A limit switch has to count the turns of a turntable's drive. Please design the gear on the switch's shaft.

It meshes with an aluminium gear of 84 teeth, module 1, 20° pressure angle, 4 mm wide, on an axis 76 mm away. Measured up from the shoulder on the switch shaft, that gear's teeth lie from 9.5 to 13.5 mm. The shaft is 14 mm in diameter with a 5 mm key and ends at 13.3 mm; an M5 screw and an 18 mm washer clamp your gear against the shoulder. Up to 3 mm above the shoulder it stands in a 26 mm recess, and up to 8.5 mm in a 30 mm hole.

The driving gear makes 25 turns over the full travel, at up to 37.5 rpm. The switch takes at most 50 turns. Load is the switch's friction only. No lubrication; 25 a year.

A centre distance of 76 mm at module 1 needs 152 teeth in all, so this gear has 68. Twenty-five turns of the driver become 25 × 84 / 68 = 31, well inside the switch's 50.

With only friction to carry and no grease, acetal against aluminium runs quietly and does not need a second metal gear. The blank is turned with hub, tips and bore in one chucking, so the teeth run true to the shaft; then it is hobbed and the keyway broached.

The teeth are 4 mm wide and thinned by 0.1 mm for play. Below them a 25 mm hub, 9.5 mm long, lifts them to the driver's level and clears the 26 mm recess by 0.5 mm all round. At the keyway's corners the hub still has 2.9 mm of wall. The total height of 13.5 mm stands 0.2 mm proud of the shaft, so the washer clamps the gear and not the shaft end.

The model, in build123d:

```python
"""Cam gear."""

import math
from build123d import *

UP = (Align.CENTER, Align.CENTER, Align.MIN)


def polar(radius, count, start=0):
    turns = [math.radians(start + k * 360 / count) for k in range(count)]
    return [(radius * math.cos(a), radius * math.sin(a)) for a in turns]


LEAD_IN = 0.5
DRIVE_HUB = (25, 9.5)
MODULE = 1
BACKLASH = 0.1
CAM_TEETH = 68
SPUR_W = 4
CAM_GEAR_H = DRIVE_HUB[1] + SPUR_W
SHAFT_D = 14
KEYWAY = {5: (3, 2.3), 6: (3.5, 2.8)}  # DIN 6885: depth in the shaft and in the hub, by the key's width
CAM_KEY = (5, 12, 6)


def rim(builder, diameter, z):
    """The round edge of that diameter at that height."""
    return [e for e in builder.edges().filter_by(GeomType.CIRCLE) if abs(e.radius - diameter / 2) < 1e-3 and abs(e.arc_center.Z - z) < 1e-3]


def barrel(diameter, z0, z1, mode=Mode.ADD):
    with Locations((0, 0, z0)):
        Cylinder(diameter / 2, z1 - z0, align=UP, mode=mode)


def block(x, y, z0, size, mode=Mode.ADD):
    with Locations((x, y, z0)):
        Box(*size, align=UP, mode=mode)


def spur(teeth):
    """The outline of an involute gear of 20 degrees, with a tooth on +X."""
    pitch = MODULE * teeth / 2
    involute = lambda r: math.tan(a := math.acos(pitch * math.cos(math.radians(20)) / r)) - a
    half = lambda r: math.degrees((math.pi * MODULE / 2 - BACKLASH) / (2 * pitch) + involute(pitch) - involute(r))
    root, tip, step = pitch - 1.25 * MODULE, pitch + MODULE, 360 / teeth
    flank = [(r, half(r)) for r in (root, pitch, tip)]
    arcs = [[(r, -a) for r, a in flank], [(tip, -half(tip)), (tip, 0), flank[2]], flank[::-1], [flank[0], (root, step / 2), (root, step - half(root))]]
    edges = [Edge.make_three_point_arc(*[polar(r, 1, a + k * step)[0] for r, a in arc]) for k in range(teeth) for arc in arcs]
    return Face(Wire(edges))


def hub_keyway(bore, width, z0, z1):
    reach = bore / 2 + KEYWAY[width][1]
    block(reach / 2, 0, z0, (reach, width, z1 - z0), Mode.SUBTRACT)


with BuildPart() as gear:
    barrel(DRIVE_HUB[0], 0, DRIVE_HUB[1])
    extrude(Pos(0, 0, DRIVE_HUB[1]) * spur(CAM_TEETH), amount=SPUR_W, dir=(0, 0, 1))
    Hole(SHAFT_D / 2)
    chamfer(rim(gear, SHAFT_D, 0) + rim(gear, DRIVE_HUB[0], 0), LEAD_IN)
    hub_keyway(SHAFT_D, CAM_KEY[0], 0, CAM_GEAR_H)

result = gear.part
```
